Where a pump's 38 mm drive shaft leaves the oil-filled gear case, a cover must close the bearing boss and hold the still half of the mechanical seal true to the shaft. From the boss's face outward, the seal's sliding face lies at 22.75 mm and its still seat, 56 mm across and 9 mm long, beyond that, while the 54 mm rotating half turns inside; inward, an 80 mm bore holds a ball bearing whose outer ring starts at 14 mm and must float 0.5 mm. The boss has four M8 threads, 16 mm deep, on a 108 mm circle at 45 degrees to the upright, and a 6.5 mm oil duct 55 mm above the axis that must feed the sliding face; the coupling starts at 66 mm in a 164 mm room, and 50 are made a year.

The seal runs true only if its seat is square to the shaft and concentric with the bearing, so joint face, spigot and seat are turned in one chucking from S235. The 79.96 mm spigot enters the bearing's bore by 13.5 mm, which leaves the 0.5 mm of float. The 56 mm seat bore has a 4.25 mm wall behind it, in a 78 mm hub that ends at 36 mm, 30 mm short of the coupling.

A 64 mm room gives the rotating half 5 mm all round. Oil enters by a 6.5 mm duct, meets a 5 mm cross hole 20 mm out, and drips into the room beside the sliding face. The cross hole is drilled from the rim, so its mouth is threaded M6 for a plug. Oil returns through the spigot's 70 mm bore and the bearing.

The joint face has a groove for a main O-ring and a small recess that seals the duct. The 28 mm flange takes M8 x 40 screws, which reach 12 mm into the boss.

The model, in FreeCAD:

```python
"""Seal cover. The joint face is z = 0; the spigot points to the bearing, and the hub holds the seal's seat.

z runs along the shaft into the boss, and y is up. Names that end in _X are stations along the pump's shaft,
where the boss's face is at 750; DUCT_Z is the duct's height over the axis, drawn along y.
"""

import math
import FreeCAD as App
import Part
from FreeCAD import Vector

DOWN = Vector(0, 0, -1)
NEAR = Vector(0, -1, 0)
PITCH = {4: 0.7, 5: 0.8, 6: 1, 8: 1.25, 10: 1.5, 12: 1.75, 14: 2, 16: 2}
CLEAR = {4: 4.5, 5: 5.5, 6: 6.6, 8: 9, 10: 11, 12: 13.5, 14: 15.5, 16: 17.5}
SLIP = 0.04
CORD, GROOVE_W, GROOVE_DEEP = 4, 5.2, 3.1  # face O-rings, squeezed 22%
LEAD_IN = 1
SEAL_SHAFT_D = 38
SEAT_CORD = 2
SEAT_GROOVE_DEEP = 1.6
OUTBOARD_X = 764
OUTBOARD_BORE = 80
OUTBOARD_FLOAT = 0.5
CIRCLIP_T = 1.75
SEAL_COVER_X, SEAL_COVER_D, SEAL_COVER_T, SEAL_COVER_CIRCLE, SEAL_COVER_RING = 750, 126, 28, 108, 84
DRIVE_SEAL_L = 30
DRIVE_SEAT_D = 56
DRIVE_SEAT_L = 9
BACKING_T = 5
DRIVE_SEAL_X = OUTBOARD_X - CIRCLIP_T - BACKING_T - DRIVE_SEAL_L
SEAL_ROOM_D, SEAL_HUB_D, SEAL_HUB_L = 64, 78, 36
DUCT_Z, DUCT_D, DUCT_RING, DRIP_X, DRIP_PLUG = 55, 6.5, 7, 730, (6, 5)


def polar(r, angle):
    return r * math.cos(math.radians(angle)), r * math.sin(math.radians(angle))


def bolt_circle(d, n):
    """Places that straddle the centre lines."""
    return [polar(d / 2, (k + 0.5) * 360 / n) for k in range(n)]


def plain_hole(place, way, d, depth):
    return Part.makeCylinder(d / 2, depth, place, way)


def tapped_hole(place, way, d, depth, drilled):
    return plain_hole(place, way, d, depth).fuse(plain_hole(place, way, core_size(d), drilled))


def core_size(d):
    return d - PITCH[d]


def lead_in(place, way, d, size):
    """A chamfer of 45 degrees at the mouth of a hole."""
    return Part.makeCone(d / 2 + size, d / 2, size, place, way)


def disc(d, z0, z1):
    return Part.makeCylinder(d / 2, z1 - z0, Vector(0, 0, z0))


def circles_at(shape, z):
    """The round edges that lie at one height."""
    return [e for e in shape.Edges if isinstance(e.Curve, Part.Circle) and abs(e.CenterOfMass.z - z) < 1e-4]


def ring_groove(bore):
    """The groove for a round O-ring of this bore."""
    return disc(bore + CORD + GROOVE_W, -GROOVE_DEEP, 0).cut(disc(bore + CORD - GROOVE_W, -GROOVE_DEEP, 0))


DRIP_PORT, DRIP_L = Vector(0, SEAL_COVER_D / 2, DRIP_X - SEAL_COVER_X), (SEAL_COVER_D - SEAL_ROOM_D) / 2 + 2
DUCT_L, DUCT_RING_SEAT = SEAL_COVER_X - DRIP_X + 4.5, (DUCT_RING + 2 * SEAT_CORD + 0.5, SEAT_GROOVE_DEEP)
DRIP_TAP = (DRIP_PLUG[0], 9, DRIP_L)

spigot, face = OUTBOARD_X - OUTBOARD_FLOAT - SEAL_COVER_X, DRIVE_SEAL_X - SEAL_COVER_X

# flange and hub
flange = disc(SEAL_COVER_D, -SEAL_COVER_T, 0)
flange = flange.makeChamfer(LEAD_IN, circles_at(flange, -SEAL_COVER_T) + circles_at(flange, 0))
hub = disc(SEAL_HUB_D, -SEAL_HUB_L, 0)
hub = hub.makeChamfer(LEAD_IN, circles_at(hub, -SEAL_HUB_L))
cover = flange.fuse(hub).removeSplitter()
cover = cover.makeFillet(2, [min(circles_at(cover, -SEAL_COVER_T), key=lambda e: e.Length)])

# spigot
cover = cover.fuse(disc(OUTBOARD_BORE - SLIP, 0, spigot)).removeSplitter()
cover = cover.makeChamfer(LEAD_IN, circles_at(cover, spigot))

# bores
cover = cover.cut(disc(SEAL_SHAFT_D + 2, -SEAL_HUB_L, spigot))
cover = cover.cut(disc(DRIVE_SEAT_D, face - DRIVE_SEAT_L, spigot))
cover = cover.cut(disc(SEAL_ROOM_D, face, spigot))
cover = cover.cut(disc(OUTBOARD_BORE - 10, 0, spigot))
cover = cover.cut(lead_in(Vector(0, 0, face), DOWN, DRIVE_SEAT_D, LEAD_IN))
cover = cover.cut(ring_groove(SEAL_COVER_RING))

# bolt holes, duct and drip port
for x, y in bolt_circle(SEAL_COVER_CIRCLE, 4):
    cover = cover.cut(plain_hole(Vector(x, y, 0), DOWN, CLEAR[8], SEAL_COVER_T))
for sizes in ((DUCT_D, DUCT_L), DUCT_RING_SEAT):
    cover = cover.cut(plain_hole(Vector(0, DUCT_Z, 0), DOWN, *sizes))
cover = cover.cut(tapped_hole(DRIP_PORT, NEAR, *DRIP_TAP))

result = cover.removeSplitter()
Part.show(result)
```
